Wet, greasy fingers have to pull a locking pin 6 mm outward to release a whip from its mixer. The part wanted is what they take hold of.

The pin's stem comes out of a flat collar, our datum. At rest it ends 0.5 mm above the collar in a seat 6.9 mm across with two 6 mm flats, and an M5 × 0.8 stud 8 mm long stands on that. The stud's first 1.6 mm is a thread relief, 3.8 mm across. The pin is 304 stainless. The grip is screwed on and must be tightened against a spanner held on the stem. To one side, 23 mm from the stem's axis, is the flat back of the hub's flange, and fingers must get in between. The flange's rim is 30 mm above the collar; stay inside it even when pulled, so that the flange takes the knocks.

The spring pulls back with 8.5 to 16 N. Allow a 100 N tug and a 200 N sideways blow. Food area, hand washed. We build 1,500 a year.

I make it as a thin mushroom. The neck is 8 mm across and 10 mm long, so two fingers hook under the head instead of pinching something wet. The head is 21.5 mm across, which leaves 12 mm to the flange for the fingers. It ends 14 mm above the collar at rest and 20 mm pulled, well inside the rim.

Two flats, 14 mm apart, take a spanner for tightening. The top is a low dome that sheds water.

The thread is blind, tapped 9.5 mm deep for the 8 mm stud, so the neck seats on the stem before the stud bottoms. The drill stops 1.4 mm short of the top and leaves no hole for batter. A 200 N blow on the head's edge, 11.5 mm up, gives 2,300 / 42.6 = 54 MPa where the threaded neck begins. The stud is the weak spot: bent alone, its relief would see 2,300 / 5.39 = 427 MPa, and even cold-finished 304 bar yields at about 310. So the neck must be clamped to the seat. Tighten it to 2 N·m, with removable food-grade locking compound on the thread. That presses the neck down with about 2,000 N, or 2,000 / 15.7 = 127 MPa on the seat; the blow takes off at most 2,300 / 19.9 = 116 MPa, so the seat stays shut. Friction can leave the clamp a quarter weaker, 1,500 N or 96 MPa; then the blow opens one edge of the seat by a hair, but the neck doesn't tip, for that takes 1,500 × 3 = 4,500 N·mm. Tightening loads the relief to about 240 MPa, pull and twist together, so the pin must be of cold-finished bar; soft 304 yields at 205.

The material is 304 stainless, turned from bar and polished.

The part in FreeCAD (millimetres):

```python
"""Knob. A domed head with two spanner flats, on a tapped neck.
z = 0 is the neck's end, which sits 0.5 mm above the collar at rest."""

import FreeCAD as App
import Part
from FreeCAD import Vector
from math import atan2, cos, radians, sin, tan

THREAD_D = 5
THREAD_PITCH = 0.8
NECK_D = 8
NECK_L = 10
KNOB_D = 21.5
KNOB_EDGE = 1.5
KNOB_DOME = 2
KNOB_FLATS = 14
TAP_L, TAP_DRILL_L = 9.5, 10.8


def drill_point(d):
    return d / 2 / tan(radians(59))


drill_r, rim, top = (THREAD_D - THREAD_PITCH) / 2, NECK_L + KNOB_EDGE, NECK_L + KNOB_EDGE + KNOB_DOME
dome_r = ((KNOB_D / 2) ** 2 + KNOB_DOME**2) / (2 * KNOB_DOME)
half_angle = atan2(KNOB_DOME, KNOB_D / 2)
dome_mid = Vector(dome_r * sin(half_angle), 0, top - dome_r * (1 - cos(half_angle)))

outline = Part.makePolygon([
    Vector(0, 0, top),
    Vector(0, 0, TAP_DRILL_L + drill_point(2 * drill_r)),
    Vector(drill_r, 0, TAP_DRILL_L),
    Vector(drill_r, 0, TAP_L),
    Vector(THREAD_D / 2, 0, TAP_L),
    Vector(THREAD_D / 2, 0, 0),
    Vector(NECK_D / 2, 0, 0),
    Vector(NECK_D / 2, 0, NECK_L),
    Vector(KNOB_D / 2, 0, NECK_L),
    Vector(KNOB_D / 2, 0, rim),
])
dome = Part.Arc(Vector(KNOB_D / 2, 0, rim), dome_mid, Vector(0, 0, top)).toShape()
profile = Part.Face(Part.Wire(outline.Edges + [dome]))

flats = Part.makeBox(KNOB_FLATS, 2 * KNOB_D, 3 * top, Vector(-KNOB_FLATS / 2, -KNOB_D, -1.5 * top))
knob = profile.revolve(Vector(0, 0, 0), Vector(0, 0, 1), 360).common(flats)

result = knob
Part.show(result)
```
